On each side of a mobile robot, a rocking beam joins a drive gearbox to a caster, so that both stay on the floor. Give positions as y from the wheel axis and z from the ground.

- Gearbox: flange with a 60 mm pilot at y 0, z 80, and M6 threads 27 mm either way in y and z.
- Pivot: boss with a 32 mm spigot at y 200, z 55, welded in. It loads the beam with up to 1.9 kN.
- Caster pad: underside at z 102, with a 24.2 x 10.2 mm slot at y 260. The caster stands at y 345.
- Stop: a rubber buffer with its face at z 158, y -110, to be met after 3° of rocking.
- Width: 15 mm between gearbox flange and wheel, screw heads included.
- Nothing below z 20.
- 600 a year.

All the beam's connections lie in or beside one upright plane, so a single plate can do the work. It is laser-cut from S235, 10 mm thick, which leaves 5 mm for low screw heads before the wheel.

The wheel takes 145/345 of the pivot load, 0.8 kN, and bends the beam with 0.8 × 200 = 160 N m at the pivot. The plate is 74 mm deep there. Even without counting the welded boss, the stress at the hole is about 28 MPa.

A nose reaches forward to y -120. Its top lies at z 141.8, which is 310 × tan 3° below the buffer. At the other end a 24 mm tab locates the caster pad.

Pilot bore and gearbox holes are machined after boss and pad are welded on, because the heat would move them.

The part in CadQuery (millimetres):

```python
"""Carrier, drawn lying flat: y from the wheel axis runs along X, z from the ground along Y, and the thickness along Z."""

import math
import cadquery as cq

SIGNS = [(1, -1), (-1, -1), (-1, 1), (1, 1)]
SHELF_T = 10
STAY_Y = 110
STAY_Z = 166
TAB_L = 24
TAB_PLAY = 0.2
WHEEL_D = 160
AXLE_Z = WHEEL_D / 2
CARRIER_T = 10
GEAR_PILOT = 60
GEAR_BOLTS = 27
CASTER_H = 102
SHELF_TOP = CASTER_H + SHELF_T
PIVOT_Y, PIVOT_Z, ROCK = 200, 55, 3
BOSS_SPIGOT = 32
BUFFER_T = 8
TAIL_Y = 285
TAIL_TAB = 260
NOSE_Z = round(STAY_Z - BUFFER_T - (PIVOT_Y + STAY_Y) * math.tan(math.radians(ROCK)), 1)
CLEAR = {3: 3.4, 4: 4.5, 5: 5.5, 6: 6.6, 8: 9}  # ISO 273


def four(x, y):
    return [(sx * x, sy * y) for sx, sy in SIGNS]


def make_carrier():  # the rocker's beam: stop nose, gearbox seat, pivot and tail
    seat, low, high, keel, tip = 42, AXLE_Z - 40, AXLE_Z + 40, PIVOT_Z - 27, -STAY_Y - 10
    outline = [
        (-seat, low), (seat, low), (PIVOT_Y - 20, keel), (PIVOT_Y + 20, keel),
        (TAIL_Y, CASTER_H - 20), (TAIL_Y, CASTER_H), (PIVOT_Y - 20, CASTER_H), (seat, high),
        (-seat, high), (tip + 28, NOSE_Z), (tip, NOSE_Z), (tip, NOSE_Z - 14), (-seat, AXLE_Z),
    ]
    tab = (
        cq.Workplane("XY")
        .box(TAB_L, SHELF_TOP - 2 - CASTER_H, CARRIER_T, centered=(True, False, False))
        .translate((TAIL_TAB, CASTER_H, 0))
    )
    return (
        cq.Workplane("XY")
        .polyline(outline).close()
        .extrude(CARRIER_T)
        .edges("|Z").fillet(5)
        .union(tab)
        .pushPoints([(0, AXLE_Z)])
        .circle(GEAR_PILOT / 2)
        .cutBlind(CARRIER_T)
        .edges(cq.selectors.RadiusNthSelector(-1)).chamfer(0.5)
        .pushPoints([(y, AXLE_Z + z) for y, z in four(GEAR_BOLTS, GEAR_BOLTS)])
        .circle(CLEAR[6] / 2)
        .cutBlind(CARRIER_T)
        .pushPoints([(PIVOT_Y, PIVOT_Z)])
        .circle((BOSS_SPIGOT + TAB_PLAY) / 2)
        .cutBlind(CARRIER_T)
    )


result = make_carrier()
```
